A gearbox output shaft turns a lead screw that lies parallel to it, 18 mm away.
- Mate: a hardened spur gear on the screw, 19 teeth, module 1, 20 degrees, 5.8 mm wide.
- Shaft: a hexagon 7.0 mm across flats and 5.8 mm long, between a hardened washer of 14 mm and a spring clip of 11 mm. The part must slide on by hand.
- The gearbox is offered up with the part already on it, through a bore of 23 mm.
- Torque: 3.1 N m at the current limit, and shocks of up to 8 N m when the carriage meets its end stops.
- Speed 86 rpm, both ways, in short runs, with grease in an unsealed pocket.
- Yearly need: 15,000.

The centre distance and the mate leave 2 × 18 - 19 = 17 teeth of module 1. That is just about the fewest that can be cut at 20 degrees without undercut, so no profile shift is needed. The tips measure 19 mm, which passes the 23 mm bore.

An 8 N m shock puts 8 / 0.0085 = 940 N on the pitch circle. With one tooth carrying it over 5.8 mm, and a form factor of 0.30, the root sees about 540 MPa. Mild steel would bend, so the pinion is 16MnCr5, case hardened: hard flanks for the reversing contact and a tough core for the blow.

It is turned from bar, broached, and hobbed on its own bore so that the teeth run true to it. The hexagon is 7.1 mm, 0.1 mm over the shaft's, for assembly by hand. At least 3.1 mm of steel is left between its corners and the tooth roots. Each tooth is 0.08 mm thin, for backlash.

CAD program (FreeCAD, mm):

```python
"""Pinion."""

import math
import FreeCAD as App
import Part
from FreeCAD import Vector

HEX_AF = 7
HEX_PLAY = 0.1
SPUR_MODULE = 1
PINION_TEETH = 17
SPUR_WIDTH = 5.8
SPUR_BACKLASH = 0.08


def polar(radius, angle):
    return Vector(radius * math.cos(math.radians(angle)), radius * math.sin(math.radians(angle)), 0)


def slope(angle):
    return math.tan(math.radians(angle))


def hexagon(flats):
    corner_r = flats / 2 / math.cos(math.radians(30))
    return Part.Face(Part.makePolygon([polar(corner_r, 60 * k) for k in range(6)] + [polar(corner_r, 0)]))


def involute(module, teeth, backlash, flank=20, shift=0):
    """The outline of a gear with a tooth on +x."""
    pitch_r = module * teeth / 2
    base_r = pitch_r * math.cos(math.radians(flank))
    tip_r = pitch_r + (1 + shift) * module
    root_r = pitch_r - (1.25 - shift) * module

    def roll(r):
        a = math.acos(min(base_r / r, 1))
        return math.tan(a) - a

    def half(r):
        return math.degrees(((math.pi / 2 + 2 * shift * slope(flank)) * module - backlash) / (2 * pitch_r) + roll(pitch_r) - roll(r))

    edges = []
    for middle in (360 * k / teeth for k in range(teeth)):
        rising = [polar(r, middle - half(r)) for r in (root_r, tip_r - module, tip_r)]
        falling = [polar(r, middle + half(r)) for r in (tip_r, tip_r - module, root_r)]
        root = Part.Arc(falling[-1], polar(root_r, middle + 180 / teeth), polar(root_r, middle + 360 / teeth - half(root_r)))
        if root_r < base_r:
            foot = [polar(base_r, middle + way * half(base_r)) for way in (-1, 1)]
            curves = [
                Part.LineSegment(rising[0], foot[0]),
                Part.Arc(foot[0], rising[1], rising[2]),
                Part.Arc(rising[-1], polar(tip_r, middle), falling[0]),
                Part.Arc(falling[0], falling[1], foot[1]),
                Part.LineSegment(foot[1], falling[-1]),
                root,
            ]
        else:
            curves = [
                Part.Arc(*rising),
                Part.Arc(rising[-1], polar(tip_r, middle), falling[0]),
                Part.Arc(*falling),
                root,
            ]
        edges += [curve.toShape() for curve in curves]
    return Part.Face(Part.Wire(edges))


teeth = PINION_TEETH

gear = involute(SPUR_MODULE, teeth, SPUR_BACKLASH).extrude(Vector(0, 0, SPUR_WIDTH))
gear = gear.cut(hexagon(HEX_AF + HEX_PLAY).extrude(Vector(0, 0, SPUR_WIDTH)))

result = gear
Part.show(result)
```
